This wall closes the right end of a benchtop bottle filler's case, a shell of 1.2 mm sheet; measured rearward from the portal posts' front faces and up from the deck's top, the shell's outside runs from the rear wall at 360 along the deck to -467, down a 65 degree slope to (-524, -122) and on down to -210, where its front and rear edges turn in 25 mm. A 20 mm post stands inside against the wall, centred at 10, with M5 screws at heights -20, -100 and -180 that pull up to 100 N each; M6 feet at -470 and 305, bearing up to 100 N each, and M4 cover screws at -430, -200, 40 and 270 lie 12.5 mm in from the outer face at height -210. A 22 mm stop switch sits at (-452, -26), air from a fan with a 57 mm throat and a 26 mm hub leaves around (-83, -62), alcohol may splash it, and we need 60 a year.

Splashed alcohol and a visible face suggest 304 stainless; 1.2 mm matches the shell, so the two weld evenly. The outline follows the shell's inside, 1.2 mm within the given profile, so the wall drops in and its face ends flush.

The feet and the cover need a ledge, so the lower edge folds in by 25 mm and takes clinch nuts along its middle. The fold stops 0.5 mm short of the shell's own lips, with a 2 mm relief slot at each end.

Eleven slots of 5 x 50 mm let the air out. They open about 2,700 mm², against some 2,000 mm² in the fan's ring, so the outlet doesn't choke it, and 5 mm keeps fingers out. The post's screws pass through 5.5 mm holes, and the switch has a 22.3 mm hole. Everything is laser-cut flat before the single fold.

CAD program (CadQuery, mm):

```python
"""Right side."""

import math
import cadquery as cq

CLEAR = {3: 3.4, 4: 4.5, 5: 5.5}  # clearance holes by thread
CLINCH_HOLE = {3: 4.2, 4: 5.4, 5: 6.4, 6: 8.7}
WALL = 1.2
BASE_REAR = 360
DECK_FRONT = -467
BASE_HEIGHT = 210
LIP = 25
SLOPE, SLOPE_DROP = 65, 122
BASE_FRONT = DECK_FRONT - SLOPE_DROP / math.tan(math.radians(SLOPE))
FOOT_YS, COVER_SCREW_YS = (-470, 305), (-430, -200, 40, 270)
STOP_D = 22
FAN_AT = (-70, -62)
STOP_AT = (-452, -26)
CHASSIS_Y = -83
CELL = 20
UPRIGHT_Y = CELL / 2
UPRIGHT_SCREW_HS = (-20, -100, -180)

PROFILE = [(BASE_REAR, -BASE_HEIGHT), (BASE_REAR, 0), (DECK_FRONT, 0),
           (BASE_FRONT, -SLOPE_DROP), (BASE_FRONT, -BASE_HEIGHT)]


def holes(plane, d, points, depth):
    return plane.pushPoints(points).circle(d / 2).extrude(depth)


def side_blank():
    """The left side before its openings, outer face at x = 0."""
    front, rear, bottom = BASE_FRONT + LIP + 0.5, BASE_REAR - LIP - 0.5, -BASE_HEIGHT
    sheet = (
        cq.Workplane("YZ")
        .polyline(PROFILE).close()
        .offset2D(-WALL)
        .extrude(WALL)
        .edges("|X").fillet(WALL)
    )
    notch = cq.Workplane("XY", origin=(0, front, bottom)).box(WALL, rear - front, 10, centered=False)
    lip = (
        cq.Workplane("XZ", origin=(0, rear, 0))
        .moveTo(0, bottom + 10)
        .lineTo(0, bottom + 2 * WALL)
        .tangentArcPoint((2 * WALL, bottom), relative=False)
        .lineTo(LIP, bottom)
        .lineTo(LIP, bottom + WALL)
        .lineTo(2 * WALL, bottom + WALL)
        .tangentArcPoint((WALL, bottom + 2 * WALL), relative=False)
        .lineTo(WALL, bottom + 10)
        .close()
        .extrude(rear - front)
    )
    reliefs = (
        cq.Workplane("YZ")
        .pushPoints([(front - 1, bottom), (rear + 1, bottom)])
        .slot2D(11, 2, 90)  # bend reliefs
        .extrude(WALL)
    )
    under = cq.Workplane("XY", origin=(0, 0, bottom))
    return (
        sheet.cut(notch)
        .union(lip)
        .cut(reliefs)
        .cut(holes(under, CLINCH_HOLE[6], [(LIP / 2, y) for y in FOOT_YS], WALL))
        .cut(holes(under, CLINCH_HOLE[4], [(LIP / 2, y) for y in COVER_SCREW_YS], WALL))
        .cut(holes(cq.Workplane("YZ"), CLEAR[5], [(UPRIGHT_Y, h) for h in UPRIGHT_SCREW_HS], WALL))
    )


# air outlet and stop button
outlet = (
    cq.Workplane("YZ")
    .center(CHASSIS_Y, FAN_AT[1])
    .rarray(11, 1, 11, 1)
    .slot2D(50, 5, 90)
    .extrude(-WALL)
)
stop = cq.Workplane("YZ").moveTo(*STOP_AT).circle(STOP_D / 2 + 0.15).extrude(-WALL)

result = side_blank().mirror("YZ").cut(outlet).cut(stop)
```
